- Keeps damp and dirt away from a seat where a brass fitting bears on bare aluminium. Another seal holds the gas.
- Datum: the aluminium neck's end face. The neck is 18 mm across, with a 0.3 mm chamfer at its rim.
- The fitting's round land, 14.6 mm in diameter, stands on that face and is 1.5 mm high. It takes all the tightening load.
- Above the land, the underside of a 17 mm collar closes the gap. The collar turns as it comes down.
- The ring must stay on the land while the fitting is handled before assembly.
- 8,000 a year; lab air, 5 to 100 °C, for the life of the trap.

PTFE suits a ring that a collar turns against: it slides, takes up no water and stands the warmth. It creeps under load, but here the metal land sets the gap, so creep can't slacken the joint.

The ring is 1.6 mm thick in a 1.5 mm gap. That 0.1 mm nip closes both faces. The bore is 14.5 mm, 0.1 mm under the land, so the ring grips the fitting until assembly. A 0.3 mm lead-in at one end starts it on. The outside is 17.5 mm, which covers the collar's edge and stays inside the 18 mm neck.

It is turned from PTFE tube and parted off. The section is plain, so no mould is needed.

The part in CadQuery (millimetres):

```python
"""Seal ring."""

import cadquery as cq

EDGE = 0.3
RING_D, RING_T = 17.5, 1.6
RING_BORE = 14.5  # a push fit on the land

result = (
    cq.Workplane("XY")
    .circle(RING_D / 2)
    .extrude(RING_T)
    .faces(">Z")
    .workplane()
    .cskHole(RING_BORE, RING_BORE + 2 * EDGE, 90)  # lead-in for the land
)
```
